- Turns a rack-carrying plate through the outside teeth of its bearing ring: 132 teeth, module 2.5, 20°.
- Centre distance: 192.5 mm.
- Datum: the shoulder of the upright gearbox shaft. The ring's teeth lie from 18 to 41 mm above it, and the underside of the turning plate is at 44 mm.
- Shaft: 20 mm, 35.5 mm long above the shoulder, with a 6 × 6 × 32 key seated 3.5 mm deep and an M5 thread in its end. A 28 mm washer, 1.5 mm thick, goes under the end screw.
- Torque at the pinion: 25 Nm rated, 50 Nm peak, both ways; up to 60 rpm.
- Little backlash, as the plate has to hold a heading.
- One per robot, 300 a year; greased, no oil bath.

The centre distance fixes the teeth: 2 × 192.5 / 2.5 − 132 = 22. They are 26 mm wide, from 16 to 42 mm, so they cover the ring's 23 mm with a little over at both ends and stay 2 mm below the plate.

At peak the tooth force is 50 / 0.0275 = 1,820 N. With a form factor of about 0.33, bending is 1,820 / (23 × 2.5 × 0.33) = 96 MPa. 42CrMo4, bought tempered to 30 HRC, carries that and can be hobbed without later heat treatment, which would distort the teeth. They are thinned by 0.1 mm for running play.

A 40 mm boss below the teeth lengthens the hub to 36 mm, enough for the whole key. The key bears on 26 × 2.5 mm: 2,500 / 65 = 38 MPa rated, 77 at peak. A 30 mm counterbore, 6 mm deep, sinks washer and screw head below the top face. The boss is smaller than the tooth roots, so the hob runs out freely.

The part in FreeCAD (millimetres):

```python
"""Pinion."""

import FreeCAD as App
import Part
from FreeCAD import Vector
from math import acos, cos, degrees, pi, radians, sin, tan


def polar(r, angle):
    return Vector(r * cos(radians(angle)), r * sin(radians(angle)), 0)


MODULE = 2.5
PINION_TEETH = 22
BACKLASH = 0.1
PINION_W = 26
PINION_BOSS = 16
TURN_SHAFT_D = 20
KEYS = {TURN_SHAFT_D: (6, 32, 3.5)}  # DIN 6885, by shaft: width, length, depth of seat

PINION_H = PINION_BOSS + PINION_W
PINION_HUB = PINION_H - 6
BOSS_R = 40 / 2
TIP_R = MODULE * (PINION_TEETH + 2) / 2
BORE_R = TURN_SHAFT_D / 2
RECESS_R = 30 / 2
CHAMFER = 0.5
OVER = 1  # the chamfer cones run on past the tooth tips

OUTSIDE = [
    (BOSS_R - CHAMFER, 0),
    (BOSS_R, CHAMFER),
    (BOSS_R, PINION_BOSS),
    (TIP_R - CHAMFER, PINION_BOSS),
    (TIP_R + OVER, PINION_BOSS + CHAMFER + OVER),
    (TIP_R + OVER, PINION_H - CHAMFER - OVER),
    (TIP_R - CHAMFER, PINION_H),
]
BORE = [
    (BORE_R + CHAMFER, 0),
    (BORE_R, CHAMFER),
    (BORE_R, PINION_HUB - CHAMFER),
    (BORE_R + CHAMFER, PINION_HUB),
    (RECESS_R, PINION_HUB),
    (RECESS_R, PINION_H - CHAMFER),
    (RECESS_R + CHAMFER, PINION_H),
]


def turn(outside, bore):
    """Revolves an outside line and a bore line about z."""
    points = [Vector(r, 0, z) for r, z in outside + bore[::-1]]
    face = Part.Face(Part.makePolygon(points + points[:1]))
    return face.revolve(Vector(0, 0, 0), Vector(0, 0, 1), 360)


def gear_outline(teeth):
    """Involute teeth of 20 degrees, the first on +x."""
    pitch = MODULE * teeth / 2
    base, root, tip = pitch * cos(radians(20)), pitch - 1.25 * MODULE, pitch + MODULE
    involute = lambda r: tan(acos(base / r)) - acos(base / r)
    half = lambda r: degrees((pi * MODULE / 2 - BACKLASH) / (2 * pitch) + involute(pitch) - involute(max(r, base)))
    radii = [max(base, root) + (tip - max(base, root)) * k for k in (0, 0.1, 0.3, 0.6, 1)]
    edges = []

    def line(p, q):
        edges.append(Part.LineSegment(p, q).toShape())

    def spline(points):
        curve = Part.BSplineCurve()
        curve.interpolate(points)
        edges.append(curve.toShape())

    for a in (k * 360 / teeth for k in range(teeth)):
        if root < base:
            line(polar(root, a - half(base)), polar(base, a - half(base)))
        spline([polar(r, a - half(r)) for r in radii])
        line(polar(tip, a - half(tip)), polar(tip, a + half(tip)))
        spline([polar(r, a + half(r)) for r in reversed(radii)])
        if root < base:
            line(polar(base, a + half(base)), polar(root, a + half(base)))
        line(polar(root, a + half(root)), polar(root, a + 360 / teeth - half(root)))
    return Part.Face(Part.Wire(edges))


def keyway_size(bore):
    """A hub's keyway: its width, and how far it reaches from the axis."""
    w, _, sunk_by = KEYS[bore]
    return w, bore / 2 + w - sunk_by + 0.3


# The seam of the turned faces lies in a tooth gap and within the keyway
blank = turn(OUTSIDE, BORE).rotated(Vector(0, 0, 0), Vector(0, 0, 1), 180 / PINION_TEETH)
teeth = gear_outline(PINION_TEETH).extrude(Vector(0, 0, PINION_H))

w, reach = keyway_size(TURN_SHAFT_D)
keyway = Part.makeBox(reach, w, PINION_H, Vector(0, -w / 2, 0))

result = blank.common(teeth).cut(keyway)
Part.show(result)
```
